Four of these hold a robot's upper body over its chassis, across an open slot through which a laser scanner looks all round.

The chassis plate's top face and the body plate's underside are 71.74 mm apart. Each plate has a 9 mm hole for an M8 x 16 screw on the post's axis; the plates are 4.76 mm (lower) and 6.35 mm (upper) thick. The posts stand at the corners of a 300 x 270 mm rectangle. The scanner is 138 mm from the nearer two, and everything that it sees of a post is lost view, so each may hide 7 degrees at most. Stray reflections disturb it.

Per post: 420 N of push, 200 N of pull, 40 N sideways. Soup may run down it. The yearly need is 8,000.

View decides the diameter from above, the thread from below. At 138 mm, 7 degrees allow about 17 mm. An M8 thread wants some 3 mm of steel around it, which makes 14 mm. That hides 5.8 degrees.

Strength is no issue. The tapped end has 104 mm² left, so 420 N gives 4 MPa. Sideways, 40 N over half the length bends it to 6 MPa.

It is plain bar in free-cutting steel, turned to 71.74 mm, with a thread 18 mm deep in each end and 0.5 mm chamfers. At 8,000 a year a bar lathe makes it in one run, and the soft-cutting grade suits two deep tapped holes. The screws reach 11.2 mm into the lower end and 9.6 into the upper, more than one diameter each.

Matt black powder coating keeps the scanner's beam from glinting back and the soup from rusting the steel.

The part in CadQuery (millimetres):

```python
"""Slot post."""

import cadquery as cq

PLATE = 4.76
TOP_Z = 186
TOP_FACE = TOP_Z + PLATE
POST_DEPTH = 18
SLOT_POST_D = 14
FLOOR_PLATE_Z = 262.5
SLOT_POST_L = FLOOR_PLATE_Z - TOP_FACE

d = SLOT_POST_D
length = SLOT_POST_L
thread = 8
depth = POST_DEPTH

result = (
    cq.Workplane("XY")
    .circle(d / 2)
    .extrude(length)
    .edges("%CIRCLE")
    .chamfer(0.5)
    .faces(">Z")
    .workplane()
    .hole(thread, depth)
    .faces("<Z")
    .workplane()
    .hole(thread, depth)
)
```
